On one end of a carton gripper's deck sit a vacuum ejector and a small circuit board. They need a cover against knocks and dust. Datum: the deck's top face at its end, on the centreline.

- Ejector and board lie from 8 to 106 mm in from the end, within 63 mm of the centreline, and up to 50 mm high. Seen from outside the end, the ejector is on the right, 33 to 63 mm from the centreline.
- The deck is 12.7 mm thick. Its end face has M6 threads 37 mm to each side, at half its thickness.
- Hoses arrive from the gripper's hub, whose side ribs begin 131 mm in.
- A cable conduit enters through the end, 22 mm left of centre (again seen from outside) and 31 mm up, in a grommet for a 22.5 mm hole. Its cable plugs into the board.
- The ejector's exhaust air must get out.
- Every gram counts against payload. Yearly: 100.

Low weight and easy access point to a thin folded hood. It is laser-cut from 1.9 mm aluminium 5052 and takes three bends: two sides and an end wall. Anodising protects it without the weight of paint.

The hood is 112 mm long, 140 mm wide and 56 mm high. That leaves 4 mm over the ejector and 5 mm beside it. The side toward the hub stays open, so the hoses run straight in and the hood lifts off without unplugging them. The conduit's cable passes through a closed hole, so it must be unplugged from the board before the hood comes away. It needs 100 mm of slack under the hood, so that the hood can be raised to reach the plug.

The end wall reaches down over the edge of the deck, where two M6 screws hold it. Fixing it there leaves the deck's top free and needs no flanges along the sides. The wall also has the 22.5 mm hole for the conduit's grommet. A 22 mm hole in the right side, 5 mm from the ejector, lets the exhaust out, in addition to the open end. With the hole in the left side, the exhaust would cross the board on its way out and sweep carton dust over it. The gripper's designer is asked for an ejector whose outlet faces the hole, 80 mm in from the end and 22 mm above the deck. The open end still lets dust in. The hood keeps off only falling dust, so the board's designer is asked for a coat of protective lacquer, about 0.05 mm thick, with the plug contacts masked, before the board is fitted.

The model, in OpenSCAD:

```openscad
// Ejector hood.

$fn = 96;

SHEET = 1.9;
PLATE = 12.7;
CLEAR_6 = 6.6;
RELIEF = 1;
PUMP_HOOD = [112, 56];
HOOD_W = 140;
HOOD_SCREW_Y = 37;
HOOD_VENT_D = 22;
EJECTOR_VENT = [-80, -34];
HOOD_LEAD = [-22, -25];
HOOD_LEAD_D = 22.5;
EPS = 0.01;

// A rectangle that reaches left and down from the origin, with its upper right corner rounded.
module rounded_corner(run, drop, radius) {
    hull() {
        translate([-radius, -radius]) circle(radius);
        translate([-run, -drop]) square([run, drop - radius]);
        translate([-run, -drop]) square([run - radius, drop]);
    }
}

// The section of a bent sheet, by its outside sizes; its outer corner lies on the origin.
module folded(run, drop, thickness) {
    difference() {
        rounded_corner(run, drop, 2 * thickness);
        translate([-thickness, -thickness])
            rounded_corner(run - thickness + EPS, drop - thickness + EPS, thickness);
    }
}

// A bent U by its outside sizes, open downwards; its back lies on the axis.
module channel(width, height, thickness) {
    for (side = [0, 1])
        mirror([side, 0])
            translate([width / 2, 0])
                folded(width / 2 + EPS, height, thickness);
}

// A hole through the end wall.
module drill_end(place, diameter) {
    translate([-EPS, place[0], place[1]])
        rotate([0, 90, 0])
            cylinder(d = diameter, h = SHEET + 2 * EPS);
}

// A hole through the left side wall.
module drill_left(place, diameter) {
    translate([place[0], HOOD_W / 2 + EPS, place[1]])
        rotate([90, 0, 0])
            cylinder(d = diameter, h = SHEET + 2 * EPS);
}

// Its roof lies on z = 0; the end wall on x = 0 reaches down over the deck's edge.
module hood(length, height) {
    difference() {
        union() {
            translate([SHEET, 0, 0])
                rotate([90, 0, 0])
                    linear_extrude(HOOD_W - 2 * (2 * SHEET + RELIEF), center = true)
                        folded(length + SHEET, height + PLATE + 3, SHEET);
            translate([-length, 0, 0])
                rotate([90, 0, 90])
                    linear_extrude(length - SHEET - RELIEF)
                        channel(HOOD_W, height, SHEET);
        }
        for (y = [-HOOD_SCREW_Y, HOOD_SCREW_Y])
            drill_end([y, -height - PLATE / 2], CLEAR_6);
    }
}

difference() {
    hood(PUMP_HOOD[0], PUMP_HOOD[1]);
    drill_left(EJECTOR_VENT, HOOD_VENT_D);  // exhaust, on the ejector's side
    drill_end(HOOD_LEAD, HOOD_LEAD_D);
}
```
